An underwater thruster has a frameless motor whose magnet ring needs a shaft. Distances run aft from the front bearing's forward face.

- Two ball bearings, 12 x 28 x 8 mm, at 0 to 8 and 49 to 57 mm. A wave washer pushes the front one aft with 40 N, to preload both.
- Magnet ring: bore 40 mm, 22 mm long, from 19 to 41 mm, bonded on from the front. It is 49.8 mm outside.
- Gearbox input: face at 59 mm, bore 11 mm, usable depth 18 mm, with a 4 x 4 x 16 mm key.
- Torque 1.25 N m, 2.7 N m at peak, up to 3,500 rpm.
- The motor runs in oil, which must get past the magnet ring from end to end.
- Sea water may get in if a seal leaks.
- Two a year.

Everything here is round about one axis, so it is turned from one bar. I choose 316 because a leaking seal would let in sea water.

The bearing seats are 12.01 mm, a light press. Behind the front seat and ahead of the rear one, 16 mm shoulders pass the washer's 40 N through the shaft to both bearings.

The drum for the magnets is 39.97 mm, which leaves 0.03 mm for adhesive. A 43 mm flange at its aft end stops the ring in the right place and stays well inside it.

A solid drum would leave the oil only the motor's 0.6 mm air gap, so four 7 mm holes run through it, 13.5 mm from the axis.

The stub is 10.98 mm with a round-ended keyway, 2.5 mm deep. What is left there is like an 8.5 mm bar, and 2.7 N m twists it with about 22 MPa. The gearbox sets that size, not strength.

The part in build123d (millimetres):

```python
"""Rotor shaft. z runs aft, and the front bearing's forward face, from which the brief measures, lies at z = -47."""

from functools import cache
from build123d import *

RAIL_ANGLES = (45, 135, 225, 315)
POD_Z = -48
CAP_SPIGOT = 9
STATOR_Z = -8
STATOR_LEN = 18
ROTOR_BORE_R = 20
WALL_Z = 2
GEARBOX_Z = 12
DRUM_WAY_R = 13.5
DRUM_WAY_D = 7
INPUT_D = 11
STUB = 18
ROTOR_BEARING = (12, 28, 8)
LEAD_IN, PRESS = 0.5, 0.02


def around(r, angles, z=0):
    """Places on a circle, z along the axis and x pointing outward."""
    return [Rot(0, 0, a) * Pos(r, 0, z) for a in angles]


def radial(r, angles, z=0, lean=0):
    """Places on a circle whose z points outward, leaning toward +z."""
    return [p * Rot(0, 90 - lean, 0) for p in around(r, angles, z)]


def half_section(*points):
    """What is revolved about z, from (r, z) corners; a third number chamfers that corner."""
    outline = []
    for before, p, after in zip(points[-1:] + points[:-1], points, points[1:] + points[:1]):
        here = Vector(p[:2])
        outline += [here + (Vector(q[:2]) - here).normalized() * p[2] for q in (before, after)] if len(p) > 2 else [here]
    with BuildSketch(Plane.XZ) as section:
        Polygon(*outline, align=None)
    return section.sketch


def drilled(places, d, depth):
    with Locations(*places):
        Hole(d / 2, depth)


def keyseat(place, width, length, depth):
    """A round-ended keyway whose floor lies at the place, along its x."""
    with BuildSketch(Plane(place)) as outline:
        SlotOverall(length, width)
    extrude(outline.sketch, depth + 1, mode=Mode.SUBTRACT)


ROTOR_Z = STATOR_Z - STATOR_LEN - 2
FRONT_BEARING_Z = POD_Z + CAP_SPIGOT - ROTOR_BEARING[2]


def key_seat(d, z, depth):
    """Where a key lies in a shaft of diameter d."""
    return radial(d / 2 - depth, [0], z)[0]


INPUT_KEY = key_seat(INPUT_D, GEARBOX_Z + STUB / 2, 2.5)
SMALL_KEY = (4, 16)


@cache
def make_rotor_shaft():
    journal, drum, stub = (ROTOR_BEARING[0] + PRESS / 2) / 2, ROTOR_BORE_R - 0.015, INPUT_D / 2 - 0.01
    back, end = STATOR_Z + 2, GEARBOX_Z + STUB
    with BuildPart() as shaft:
        revolve(half_section((0, FRONT_BEARING_Z), (journal, FRONT_BEARING_Z, LEAD_IN), (journal, POD_Z + CAP_SPIGOT), (journal + 2, POD_Z + CAP_SPIGOT), (journal + 2, ROTOR_Z),
                             (drum, ROTOR_Z, LEAD_IN), (drum, back), (drum + 1.5, back), (drum + 1.5, back + 2), (journal + 2, back + 2), (journal + 2, WALL_Z), (journal, WALL_Z),
                             (journal, WALL_Z + ROTOR_BEARING[2] + 1, 0.3), (stub, WALL_Z + ROTOR_BEARING[2] + 1), (stub, end, LEAD_IN), (0, end)), Axis.Z)
        keyseat(INPUT_KEY, *SMALL_KEY, 2.5)
        drilled(around(DRUM_WAY_R, RAIL_ANGLES, back + 2), DRUM_WAY_D, back + 2 - ROTOR_Z)  # the oil passes through the drum
    return shaft.part


result = make_rotor_shaft()
```
